In a jaw crusher, a toothed plate stands against the chamber side of the front wall, and rock tries to lift it with 225 kN. This part holds it down and back against the wall from above. Take the wall's top and its chamber face as datums. The plate is 1040 mm long; its top end starts 35 mm below the wall's top at the chamber face and falls away into the chamber at 15 degrees. The tooth roots stand 63 mm out, and nothing may reach past them into the rock. The wall's top has four M24 threads, 240 mm apart, 33 mm behind the chamber face. Centred 117 mm behind that face is a groove 24.5 mm wide, 8 mm deep and 926 mm long. The part comes off at each plate change, outdoors and in dust. Yearly need: 40.

The part works as a lever. A nose presses on the plate, a heel stands in the groove, and the bolts pull between them. It is milled from C45 flat bar, 900 mm long.

At 600 N m each M24 bolt gives about 600 / (0.2 × 0.024) = 125 kN, or 500 kN for four. The nose is 50 mm from the bolts and the heel 84 mm. The plate's 15 degrees also push the nose toward the chamber, with tan 15° = 0.27 of the downward force, 36 mm below the heel's hold in the groove. Without friction the nose so gets 84 / (134 + 0.27 × 36) of the bolts' pull: about 292 kN against 225 kN of lift.

The strap is 32 mm thick. On the bolt line it bends with 292,000 × 50 N mm from the nose's upward load and 78,000 × 60 N mm from its sideways load, over 796 mm of net width, which gives 142 MPa.

The underside stays 4 mm clear of the wall, so all the force goes to nose and heel. The nose is cut to the plate's 15 degrees and so pushes it back as well as down; the heel's groove takes the reaction. The nose ends 30 mm from the wall's face, well behind the tooth roots.

The clamp weighs 45 kg and comes off beside the open chamber at each plate change, where a plain strap would give a crane nothing to hook. So it has two M12 threads for lifting eyes, 240 mm either side of the middle and 9 mm behind the bolt line. There they lie over the centre of mass, and the clamp hangs level as its heel enters the groove. They run right through the strap, so that a tap can clear them of dust, and the eyes go in only for the lift. On their line the strap bends with 208,000 × 75 + 78,000 × 24 N mm over 801 mm of net width, which gives 128 MPa, so the bolt line's 142 MPa stays the highest.

The model, in build123d:

```python
"""Plate clamp. Its heel stands in the front wall's groove, and its nose forces the fixed plate down into the ledge and back onto the bed."""

from math import radians, tan
from build123d import *

WALL_TOP = 825
FRONT_IN = 655
LEDGE_TOP = 90
PLATE_LENGTH = 700
DOVETAIL = 15
STRAP_HALF, STRAP, STRAP_GAP, STRAP_BEVEL = 450, 32, 4, 15  # the plate clamp, which bridges the front wall's top
STRAP_NOSE = (625, FRONT_IN - STRAP_GAP)
STRAP_HEEL = (760, 784)
STRAP_BOLTS, STRAP_PITCH, STRAP_BOLT_Y = 4, 240, 688
STRAP_FOOT, STRAP_TOP = WALL_TOP - 8, WALL_TOP + STRAP_GAP + STRAP
STRAP_BOLT_D = 24
STRAP_EYE_D, STRAP_EYE_PITCH, STRAP_EYE_Y = 12, 2 * STRAP_PITCH, 9  # threads for lifting eyes, midway between bolts and over the centre of mass
CLEAR = {12: 13.5, 16: 17.5, 20: 22, 24: 26}


def plate_clamp_section():
    """From the nose's tip along the underside, and back over the top; origin on top, on the line of the bolts."""
    (tip, back), (heel, end), under = STRAP_NOSE, STRAP_HEEL, STRAP_TOP - STRAP
    on_plate = [(y, LEDGE_TOP + PLATE_LENGTH - (FRONT_IN - y) * tan(radians(DOVETAIL))) for y in STRAP_NOSE]
    outline = [*on_plate, (back, under), (heel, under), (heel, STRAP_FOOT), (end, STRAP_FOOT), (end, STRAP_TOP), (tip + STRAP_BEVEL, STRAP_TOP), (tip, STRAP_TOP - STRAP_BEVEL)]
    return [(y - STRAP_BOLT_Y, z - STRAP_TOP) for y, z in outline]


outline = plate_clamp_section()
with BuildPart() as clamp:
    with BuildSketch(Plane.YZ) as section:
        Polygon(*outline, align=None)
        fillet([section.vertices().sort_by_distance(corner)[0] for corner in outline[2:4]], STRAP_GAP)
    extrude(amount=STRAP_HALF, both=True)
    with GridLocations(STRAP_PITCH, 0, STRAP_BOLTS, 1):
        Hole(CLEAR[STRAP_BOLT_D] / 2)
    with Locations((0, STRAP_EYE_Y)):
        with GridLocations(STRAP_EYE_PITCH, 0, 2, 1):
            Hole(STRAP_EYE_D / 2)

result = clamp.part
```
